- This piece caps the rear wing of a construction-set car. Two upright struts hang from it, and their heads must not stand proud.
- Datum: the middle of its underside. The wing's top face is 0.1 mm below.
- Struts at 20 mm to the left and right: four-lobed, 5.8 mm across, lobes 2.7 mm wide. Each head is 7.4 mm across and 0.9 mm high, with its underside 3.8 mm above the datum.
- The wing's end pieces start 35 mm to either side.
- Holes for the set's 5.9 mm pins are wanted at 10 mm pitch between the struts. Pin collars sink 1 mm into a face.
- The struts should not turn in it.
- Worst load: the 0.38 kg car is lifted by the middle of this piece, taken as 4.9 N to allow for a jerk.
- Yearly need: 30,000.

The strut heads fix the height. Their seats lie 3.8 mm up, and a 1 mm counterbore hides the 0.9 mm head, so the beam is 4.8 mm thick. Five holes at 10 mm pitch put the outer two on the struts, and round ends make it 49.8 mm long.

The end holes are keyed. Ribs leave 2.9 mm for each 2.7 mm lobe, so the strut slides through but cannot spin. A 1 mm slit opens each keyed hole toward the middle. The three holes between are round, 6 mm at the waist, with 7.6 mm counterbores on both faces.

Lifting by the middle gives 4.9 x 40 / 4 = 49 N mm. Through the middle hole the section modulus is about 9.3 mm³, so ABS sees 5 MPa.

It is injection moulded in two plates that open along the holes. Pockets 1.6 mm deep from each face leave a 1.6 mm web, which keeps the walls even.

CAD program (build123d, mm):

```python
"""Thin beam 5.

The origin is on the axis of one end hole, at half thickness, and the row runs along +x.
The brief's datum, the middle of the underside, is at (20, 0, -2.4).
"""

import functools
from build123d import *

PITCH = 10
BEAM = 9.8  # width of a beam, and height of a full one; this one is thinner
HALF = BEAM / 2
DRAFT = 1
BORE_DRAFT = 0.6
HOLE = 6  # at its waist
RECESS, RECESS_DEEP = 7.6, 1  # counterbore for a pin's collar or lips
KEY = 2.9  # between the ribs of a keyed hole
SLIT = 1  # opens a keyed hole toward its neighbour
RING = 9.6  # wall round a hole
POCKET, POCKET_NECK, POCKET_R, WEB = 7.6, 3.4, 0.4, 1.6  # coring between two holes
HALF_BUSH = 4.8
X = Vector(1, 0, 0)
Z = Vector(0, 0, 1)
SIDES = (-1, 1)


def tapered(section, start, end, angle=DRAFT):
    """A prism that has the section's size at z = start and narrows toward z = end."""
    with BuildPart() as prism:
        extrude(Pos(0, 0, start) * section, end - start, dir=Z)
        walls = [face for face in prism.faces() if abs(face.normal_at().Z) < 0.01]
        draft(walls, Plane((0, 0, start), z_dir=Z * (end - start)), angle)
    return prism.part


def disc(d, at=(0, 0)):
    with BuildSketch() as section:
        with Locations(at):
            Circle(d / 2)
    return section.sketch


def oblong(xs, ys, radius=0):
    with BuildSketch() as section:
        with Locations((sum(xs) / 2, sum(ys) / 2)):
            Rectangle(abs(xs[1] - xs[0]), abs(ys[1] - ys[0]))
        if radius:
            fillet(section.vertices(), radius)
    return section.sketch


def fluted(d, lobe):
    """The section of pins, axles and keyed holes."""
    with BuildSketch() as section:
        Rectangle(2 * d, lobe)
        Rectangle(lobe, 2 * d)
        Circle(d / 2, mode=Mode.INTERSECT)
    return section.sketch


@functools.cache
def counterbore():
    """From the face z = 0 downward."""
    return tapered(disc(RECESS), -RECESS_DEEP, RECESS_DEEP, -DRAFT)


@functools.cache
def pin_hole(keyed=False, thick=BEAM):
    """A through hole with both counterbores; a keyed one is slit toward +x."""
    with BuildSketch() as section:
        add(fluted(HOLE, KEY) if keyed else disc(HOLE))
        if keyed:
            add(oblong((0, PITCH / 2), (-SLIT / 2, SLIT / 2)))
    with BuildPart() as hole:
        add(tapered(section.sketch, 0, thick / 2 + 0.1, -BORE_DRAFT))
        with Locations((0, 0, thick / 2)):
            add(counterbore())
        mirror(about=Plane.XY)
    return hole.part


@functools.cache
def pocket(deep=HALF - WEB / 2):
    """The coring on the +y side between two holes, from the face z = 0 downward."""
    with BuildSketch() as section:
        add(oblong((-PITCH / 2, PITCH / 2), (POCKET_NECK / 2, POCKET / 2)))
        with Locations((-PITCH / 2, 0), (PITCH / 2, 0)):
            Circle(RING / 2, mode=Mode.SUBTRACT)
        fillet(section.vertices(), POCKET_R)
    return tapered(section.sketch, 0.1, -deep)


def bore_row(kinds, place=Location(), thick=BEAM, corner=0):
    """Cuts a row of holes (o round, k keyed, - there already) along x, cored between; corner: the side that another arm leaves from."""
    holes = [place * Pos(n * PITCH, 0, 0) * Rot(0, 0, 180 * bool(n)) * pin_hole(kind == "k", thick) for n, kind in enumerate(kinds) if kind != "-"]
    cores = [place * Plane(((n + 0.5) * PITCH, 0, face * thick / 2), x_dir=X * side * face, z_dir=Z * face).location * pocket((thick - WEB) / 2)
             for n in range(len(kinds) - 1) for side in SIDES for face in SIDES if n or side != corner]
    add(holes + cores, mode=Mode.SUBTRACT)


def arm(holes, angle=0):
    """The outline of a row of holes that starts at the origin."""
    with BuildSketch() as outline:
        with Locations(Rot(0, 0, angle) * Pos((holes - 1) * PITCH / 2, 0)):
            SlotCenterToCenter((holes - 1) * PITCH, BEAM)
    return outline.sketch


def bar(outline, thick=BEAM):
    """A body that is drafted both ways from its middle plane."""
    with BuildPart() as body:
        add(tapered(outline, 0, thick / 2))
        mirror(about=Plane.XY)
    return body.part


row = "koook"
thick = HALF_BUSH

with BuildPart() as beam:
    add(bar(arm(len(row)), thick))
    bore_row(row, thick=thick)

result = beam.part
```
